Three ties pull the inlet cover of an immersion pump up toward its head and so clamp the stages between them.

- Datum: the height where the cover's straight wall meets its bottom corner.
- The cover is stainless sheet, 54 mm outside radius, with a 10 mm corner radius below the datum. Its wall ends 36 mm above the datum.
- Over that, loose stages of the same radius must stay free of the tie.
- Each tie ends in an M6 stud whose axis is 58 mm from the pump's. The stud runs from 130 to 165 mm above the datum.
- A lug of the head begins at 147 mm.
- Pull: 4,200 N when tightened, 5,250 N with scatter.
- Coolant up to 90 °C.
- 30,000 a year.

A flat strap of 304 fits close to the stack and can be welded at both ends. It is 22 × 2 mm, sheared across the strip and bent on a multi-slide. The highest pull gives 5,250/44 = 119 MPa, and 5,250/31.8 = 165 MPa beside the slot at the top.

The lowest 34 mm runs straight up the cover's round wall and touches it along the strap's middle, where it is welded, and a hook follows the corner through 42° below it. Above the lap the strap leans out by 1.6°, or 3 mm over the remaining 108 mm. Its middle then meets the stud's axis. A straight strap would pull 3 mm out of line: 5,250 × 3 = 15,750 N mm on a section modulus of 14.7 mm³, far beyond yield.

The slot is 6.1 mm wide and 12 mm deep, and takes the stud between two welds. The strap ends 142 mm up, 5 mm short of the lug.

CAD program (build123d, mm):

```python
"""Strap. Rises from the inlet cover's corner, which its hook follows; the top edge is slotted for the stud."""

from math import atan2, cos, degrees, radians, sin, tan
from build123d import *

STAGES = 4
PITCH = 27
STACK_D = 108
STACK_TOP = -40
SEAMS = [STACK_TOP - PITCH * k for k in range(1, STAGES + 1)]
STACK_R = STACK_D / 2
INLET_H = 46
INLET_CORNER = 10
STRAP_W = 22
STRAP_T = 2
STRAP_TOP = -42
HOOK_ANGLE = 42
HOOK_TIP = 2.2
STRAP_LAP = 34  # the length that lies on the inlet cover's wall, and is welded to it
STRAP_L = STRAP_TOP - SEAMS[-1] + INLET_H - INLET_CORNER
STUD_D = 6
STUD_L = 35
STUD_TOP = -19
STUD_R = 58
STRAP_LEAN = degrees(atan2(STUD_R - STACK_R - STRAP_T / 2, STRAP_L - STRAP_LAP))  # into line with the stud, which so takes no bending
STUD_SLOT_W, STUD_SLOT_L = STUD_D + 0.1, STRAP_TOP - STUD_TOP + STUD_L


def slope(angle):
    return tan(radians(angle))


def polar(radius, angle):
    return radius * cos(radians(angle)), radius * sin(radians(angle))


def outline(points):
    """A face through corners (u, v) or (u, v, radius)."""
    with BuildSketch() as sketch:
        Polygon(*[p[:2] for p in points], align=None)
        for u, v, radius in (p for p in points if len(p) == 3):
            fillet(sketch.vertices().sort_by_distance((u, v))[0], radius)
    return sketch.sketch


def upper_skin(lower, t):
    """The other face of a pressing of thickness t, to the left of the first as it runs; from the strap's top down, that is away from the pump."""
    ways = [(Vector(b[:2]) - Vector(a[:2])).normalized() for a, b in zip(lower, lower[1:])]
    skin = []
    for p, a, b in zip(lower, ways[:1] + ways, ways + ways[-1:]):
        shift = Vector(-a.Y - b.Y, a.X + b.X) * (t / (1 + a.dot(b)))
        radius = [r - t if a.cross(b).Z > 0 else r + t for r in p[2:]]
        skin.append((p[0] + shift.X, p[1] + shift.Y, *radius))
    return skin


knee = INLET_CORNER * slope(HOOK_ANGLE / 2)
tip = Vector(0, -knee) + Vector(polar(knee + HOOK_TIP, -90 - HOOK_ANGLE))
top = (STRAP_L - STRAP_LAP) * slope(STRAP_LEAN)
inside = [(top, STRAP_L), (0, STRAP_LAP, INLET_CORNER + STRAP_T), (0, -knee, INLET_CORNER), (tip.X, tip.Y)]
with BuildPart() as strap:
    extrude(Plane.XZ * outline(inside + upper_skin(inside, STRAP_T)[::-1]), STRAP_W / 2, both=True)
    with Locations((top, 0, STRAP_L)):
        Box(3 * STRAP_T, STUD_SLOT_W, 2 * STUD_SLOT_L, mode=Mode.SUBTRACT)

result = strap.part
```
